The round base of a table-top robot needs a white outer skin. It hides the chassis, carries no weight, and takes knocks and curious hands. Heights are from the table and angles from the front.

- Outside diameter 300 mm. The lowest deck, 146.5 mm in radius, must fit inside.
- Lower edge 10 mm above the table. A lid's rim begins at 251.9 mm and shouldn't touch.
- Two lugs at ±115° have keys 8 mm wide whose tops lie at 17.4 mm. They set the skin's height and turn. Each has an M3 thread at 30 mm.
- A rear frame fills the back from 155° to 205°, and reaches 7° further on each side, behind the skin's ends. Its M3 threads are at ±151.5°, at 30, 132 and 234 mm. All threads face outward.
- Four guides at ±45° and ±135° back the skin's upper edge from inside, from 237.4 to 250.4 mm. Their outside is 147 mm in radius.
- Three ultrasonic sensors look out at -45°, 0 and 45°, at 42 mm. Each has two parallel 16 mm transducers, 26 mm apart.
- It must come off for service with the torso in place.
- 30 a year, with hardly any tool money.

A closed tube would have to be lifted off over the torso. The rear frame already fills 50° of the circle, so the skin can be an open wrap of 310°: with its eight screws out it springs open and comes off to the front. It also needs no seam.

It starts as a flat ABS sheet, 3 mm thick, cut 50 mm over its final 803 x 241 mm each way. Bent cold, its faces would stay strained by 1.5/148.5 = 1% and its ends would pull at their screws, so it is rolled hot and keeps its radius. The inside radius of 147 mm clears the deck by 0.5 mm and meets the four guides, which keep the upper edge round.

Two notches in the lower edge, 8.4 mm wide and 7.4 mm deep, sit on the keys. The upper edge then ends 0.5 mm under the lid.

Extruded ABS shrinks by 1% or more when it is heated. That is 2 mm between the lowest and the highest screws, whose holes give only 0.2 mm each way. So edges, notches and screw holes are cut after rolling, with the skin on a round former. The six 16.5 mm sensor holes are drilled there too, each pair parallel and not square to the curved wall. Paint comes last.

CAD program (build123d, mm):

```python
"""Drum. A wrap that is open at the back, so that it can be sprung open and taken off to the front, and needs no seam. Two notches set its height and its turn."""

import math
from build123d import *

SHIM = 0.91
THICK = 3.04
CLEAR = {2: 2.4, 3: 3.4, 4: 4.5, 5: 5.5}  # clearance holes by thread
CASTOR_OUT = 9.5
CASTOR_SHIMS = 2  # between the lowest deck and each of the ball castors that it stands on
BOTTOM_Z = CASTOR_OUT + CASTOR_SHIMS * SHIM
PILLAR_L = 122.5
FLOOR_Z = BOTTOM_Z + THICK
MIDDLE_Z = FLOOR_Z + PILLAR_L
TOP_Z = MIDDLE_Z + THICK + PILLAR_L
DECK_TOP = TOP_Z + THICK
DRUM_D, DRUM_WALL, SKIRT_Z = 300, 3, 10
DRUM_IN = DRUM_D / 2 - DRUM_WALL
LID_T = 2.5
LID_H = 16
LID_TOP = DECK_TOP + LID_T
DRUM_H = LID_TOP - LID_H - 0.5 - SKIRT_Z  # a seam of 0.5 under the lid
SONAR_Z, SONAR_ANGLES = 42, (-45, 0, 45)
SONAR_PITCH = 26
SONAR_HOLE = 16.5
LUG_ANGLES = (-115, 115)
LUG_KEY = (8, 3)
DRUM_END, DRUM_SCREW_ANGLE, DRUM_SCREW_Z = 155, 151.5, (30, 132, 234)  # degrees from the front: the drum is open at the back
FRONT = (0, -1, 0)
UNDER = (Align.CENTER, Align.CENTER, Align.MAX)
SIDES = {1: "left", -1: "right"}


def facing(way, *points):
    """Places at these points whose z points that way."""
    return [Plane(point, z_dir=way).location for point in points]


def upright(y, spots, way):
    return facing(way, *((x, y, z) for x, z in spots))


def bore(places, d, depth):
    """Holes that go in at these places."""
    with Locations(*places):
        Cylinder(d / 2, depth, align=UNDER, mode=Mode.SUBTRACT)


def both(size):
    return -size / 2, size / 2


def round_drum(r, angle):
    """The point at r from the drum's axis, that many degrees to the left of the front."""
    return r * math.sin(math.radians(angle)), -r * math.cos(math.radians(angle))


def on_drum(r, spots):
    """Places that face outward at r from the drum's axis, by angle and height."""
    return [Rot(Z=angle) * Pos(0, -r, z) * Rot(X=90) for angle, z in spots]


LUG_SCREWS = [(angle, DRUM_SCREW_Z[0]) for angle in LUG_ANGLES]
JAMB_SCREWS = [(side * DRUM_SCREW_ANGLE, z) for side in SIDES for z in DRUM_SCREW_Z]


def sonar_holes():
    return [Rot(Z=angle) * place for angle in SONAR_ANGLES for place in upright(-DRUM_D / 2, [(x, SONAR_Z) for x in both(SONAR_PITCH)], FRONT)]


with BuildPart() as drum:
    with BuildSketch(Plane.XY.offset(SKIRT_Z)):
        Circle(DRUM_D / 2)
        Circle(DRUM_IN, mode=Mode.SUBTRACT)
        Polygon((0, 0), round_drum(DRUM_D, DRUM_END), round_drum(DRUM_D, -DRUM_END), align=None, mode=Mode.SUBTRACT)  # for the rear frame
    extrude(amount=DRUM_H)
    bore(sonar_holes(), SONAR_HOLE, 3 * DRUM_WALL)
    bore(on_drum(DRUM_D / 2 + 1, LUG_SCREWS + JAMB_SCREWS), CLEAR[3], 2 * DRUM_WALL)
    with Locations(*on_drum(DRUM_D / 2, [(angle, SKIRT_Z) for angle in LUG_ANGLES])):
        Box(LUG_KEY[0] + 0.4, 2 * (FLOOR_Z + LUG_KEY[1] - SKIRT_Z), 4 * DRUM_WALL, mode=Mode.SUBTRACT)

result = drum.part
```
